A rocking suspension arm needs its pivot pin; 240 a year.

Measure from the middle of the fork, along the pin. Two 12 mm steel lugs, reamed to 20 mm, have their inner faces at ±67. The arm turns on two PTFE-lined bushes, 20 mm bore and 20 mm long, centred at ±55. Each lug has an M6 set screw that bears on the pin from below.

The pin goes in from the outside of the vehicle, through a 34 mm hole in the frame, and must come out the same way for service. The arm rocks ±2.5° under up to 11 kN, in dust, and nobody will grease it.

With each bush close to its lug, bending stays small: 5.5 kN x 18 mm = 99 N m on a 20 mm section is about 126 MPa. C45 carries that.

The dry lining needs a hard, smooth partner, so the pin is turned, induction hardened between the lugs and ground to 19.96 mm. Its ends stay soft for the set screws to bite.

A 28 x 5 mm head stops the pin against the outer lug and still passes the 34 mm hole. The shank is 161 mm long: 134 mm of gap, two 12 mm lugs and 3 mm to spare. A 1.5 mm chamfer leads it through the bushes without cutting their lining.

A plain pin would go in but couldn't be pulled out again: its head lies flat on the lug, behind the frame, and offers no grip. So the middle of the head has an M8 thread, 16 mm deep, for a puller that reaches in through the 34 mm hole. The set screws also raise burrs, which the play of 0.02 mm a side won't let through lug and bushes. So each screw bites in a groove, 8 mm wide and 0.5 mm deep with broken edges, centred 6 and 152 mm from the underside of the head. The width leaves an M6 screw 1 mm either way, should a lug stand out of place.

The grooves cost little strength. Each lug presses only beside its groove, with half of its 5.5 kN on either side. At the groove's inner edge 2.75 kN x 9.15 mm = 25 N m bends a 19 mm section, which at the outer lug has the 8 mm thread in it: about 39 MPa. Each lug still bears on 3.4 mm of the pin's length: 5.5 kN on 3.4 x 20 mm is about 81 MPa, which soft C45 carries.

CAD program (CadQuery, mm):

```python
"""Pivot pin. Origin under the head, 79 mm from the middle of the fork; +Z points out of the vehicle."""

import cadquery as cq

BOSS_L = 130
PIN_D = 20
LUG_T = 12
SEAL_GAP = 2
LUG_GAP = BOSS_L + 2 * SEAL_GAP

RUNNING = 0.04
PIN_L = LUG_GAP + 2 * LUG_T + 3
PIN_R = (PIN_D - RUNNING) / 2
BITE_W, BITE_DEPTH = 8, 0.5  # a groove under each set screw keeps its burr below the surface
BITES = [(0, 0, z) for z in (-LUG_GAP - 1.5 * LUG_T, -LUG_T / 2)]
DRILL_POINT = 0.3  # length over diameter, at 118 degrees
PULLER_D, PULLER_THREAD = 8, 16  # M8 thread for a puller; depths are measured from the top of the head
PULLER_CORE, PULLER_DRILLED = 6.8, 21
PULLER = [(PULLER_D / 2, 5), (PULLER_D / 2, 5 - PULLER_THREAD), (PULLER_CORE / 2, 5 - PULLER_THREAD), (PULLER_CORE / 2, 5 - PULLER_DRILLED),
          (0, 5 - PULLER_DRILLED - DRILL_POINT * PULLER_CORE)]

pin = cq.Workplane("XY").circle(PIN_R).extrude(-PIN_L)
for origin in BITES:
    bite = (
        cq.Workplane("XY", origin=origin)
        .circle(PIN_D)
        .circle(PIN_R - BITE_DEPTH)
        .extrude(BITE_W / 2, both=True)
    )
    pin = pin.cut(bite)

# the rims of the grooves, then the tip of the pin
pin = (
    pin.edges("%CIRCLE")
    .edges(cq.selectors.RadiusNthSelector(-1))
    .edges("not(<Z or >Z)")
    .chamfer(0.3)
)
pin = pin.faces("<Z").edges().chamfer(1.5)

head = cq.Workplane("XY").circle(14).extrude(5).faces(">Z").edges().chamfer(1)
puller = cq.Workplane("XZ").polyline([(0, 5), *PULLER]).close().revolve(360, (0, 0), (0, 1))

result = pin.union(head).cut(puller)
```
